A steel bumper beam must be held to two frame arms so that it can be unscrewed from above. Take the middle of the beam's upper inner edge as datum. The arms, 30 mm square tubes, butt against the beam below this edge and run back from it, 16° out of line; their tops lie 3 mm under the beam's top. Each has an M8 thread 29 mm behind the beam and 135 mm from the middle. The frame's rails begin at least 115 mm behind the beam. When the bumper is pushed at one tip with 880 N, the far arm's screw must hold it back with about 0.8 kN. Rain and stones. The quantity is 300 a year.

The arms bear on the beam, so pushes go straight into them. This part only has to hold the beam down and stop its far end from swinging away. A flat plate does both.

It is 3 mm thick, which brings its top flush with the beam. At 0.8 kN an M8 screw presses on the hole's edge with 800 / (3 × 8) = 33 MPa, little for S235.

The plate is 314 mm wide and 70 mm deep. That leaves 22 mm from each screw to the side and 41 mm to the rear edge, and gives a long seam for the weld to the beam. The holes are 9.5 mm, so the screws still enter when the welded arms stand slightly off. The rear corners have a 10 mm radius.

It is laser-cut, and coated once it is welded.

The model, in build123d:

```python
"""Apron. Flush with the beam's top; it lies on the two arms."""

from math import acos, sin, tan
from build123d import *

SIDES = (-1, 1)  # left, right
STEEL = 3
APRON_HALF, APRON_DEPTH, BUMPER_SCREW = 157, 70, (29, 135)


def outline(points):
    """A closed face through (x, y) or (x, y, corner radius) points."""
    corners, edges = [], []
    for k, p in enumerate(points):
        a, b, c = (Vector(*q[:2]) for q in (points[k - 1], p, points[(k + 1) % len(points)]))
        if len(p) > 2 and p[2]:
            u, v = (a - b).normalized(), (c - b).normalized()
            half = acos(u.dot(v)) / 2
            back = p[2] / tan(half)
            corners.append((b + u * back, b + (u + v).normalized() * (p[2] / sin(half) - p[2]), b + v * back))
        else:
            corners.append((b, None, b))
    for (start, middle, end), following in zip(corners, corners[1:] + corners[:1]):
        if middle is not None:
            edges.append(Edge.make_three_point_arc(start, middle, end))
        if (following[0] - end).length > 1e-6:
            edges.append(Edge.make_line(end, following[0]))
    clockwise = sum(a[0] * b[1] - a[1] * b[0] for a, b in zip(points, [*points[1:], points[0]])) < 0
    return outline(points[::-1]) if clockwise else Face(Wire(edges))


def prism(plane, face, start, end, mode=Mode.ADD):
    """Extrudes a face drawn on a plane, from start to end along the plane's normal."""
    extrude(plane.offset(start) * face, end - start, dir=plane.z_dir, mode=mode)


def pegs(plane, points, d, start, end, mode=Mode.ADD):
    """Cylinders along the plane's normal, from start to end."""
    with Locations(plane.offset((start + end) / 2)), Locations(*points):
        Cylinder(d / 2, abs(end - start), mode=mode)


def drill(plane, points, d, start, end):
    pegs(plane, points, d, start, end, Mode.SUBTRACT)


PLAN = Plane.XY

with BuildPart() as p:
    prism(PLAN, outline([(0, -APRON_HALF), (0, APRON_HALF), (-APRON_DEPTH, APRON_HALF, 10), (-APRON_DEPTH, -APRON_HALF, 10)]), -STEEL, 0)
    drill(PLAN, [(-BUMPER_SCREW[0], s * BUMPER_SCREW[1]) for s in SIDES], 9.5, -STEEL, 0)

result = p.part
```
